When the carriage on a gantry's bridge speeds up or brakes, the frame wants to lean sideways. A diagonal member in each of four corners keeps post and cross-tie square.

Given:
- Two flat steel end pads, 230 x 96 mm, one upright and one level. Their faces meet at a right angle if extended.
- The member's centreline meets each pad 600 mm from that corner.
- The pads carry the screws and have a vent hole behind the member.
- Force along the member: up to 4.3 kN in either direction, changing with every stroke.
- Painted, dry hall, 80 a year.

With equal legs of 600 mm the member lies at 45 degrees, and its centreline is 600 x √2 = 849 mm long. Both ends are mitred on the saw, so the long side measures 929 mm and the short side 769 mm. There is no other work on it: the pads hold the screws and the vent.

I choose 80 x 80 x 3 mm S235 tube. It fits on a 96 mm pad with 8 mm left on each side for a weld all round. Its section is about 900 mm², so 4.3 kN gives 5 MPa and a change in length of only 0.02 mm, and stiffness is what this member is for. Its length is about 27 times its radius of gyration, so it will not buckle in compression. A closed tube also has no ledges where dust can settle.

The model, in build123d:

```python
"""Tie brace, drawn lying along x. The origin is the middle of its centreline; the corner between the pads lies 424 mm away towards -y, so the long side is at +y."""

import math
from build123d import *

def both(half, middle=0):
    return (middle - half, middle + half)


BRACE = 80
BRACE_R = 8
TIE_BRACE = 600
KNEE_WALL = 3  # of these braces
UP = (0, 0, 1)


def prism(points, z0, z1, radius=0, mode=Mode.ADD):
    with BuildSketch(Plane.XY.offset(z0)) as outline:
        Polygon(*points, align=None)
        if radius:
            fillet(outline.vertices(), radius)
    extrude(outline.sketch, amount=z1 - z0, dir=UP, mode=mode)


def box_tube(w, h, wall, radius, start, end, plane=Plane.YZ):
    with BuildSketch(plane.offset(start)) as section:
        RectangleRounded(w, h, radius)
        RectangleRounded(w - 2 * wall, h - 2 * wall, radius - wall, mode=Mode.SUBTRACT)
    extrude(section.sketch, amount=end - start)


leg = TIE_BRACE

half = leg / math.sqrt(2)
with BuildPart() as tube:
    box_tube(BRACE, BRACE, KNEE_WALL, BRACE_R, *both(half + BRACE))
    prism([(BRACE - half, -BRACE), (half - BRACE, -BRACE), (half + BRACE, BRACE), (-half - BRACE, BRACE)], *both(BRACE), mode=Mode.INTERSECT)

result = tube.part
```
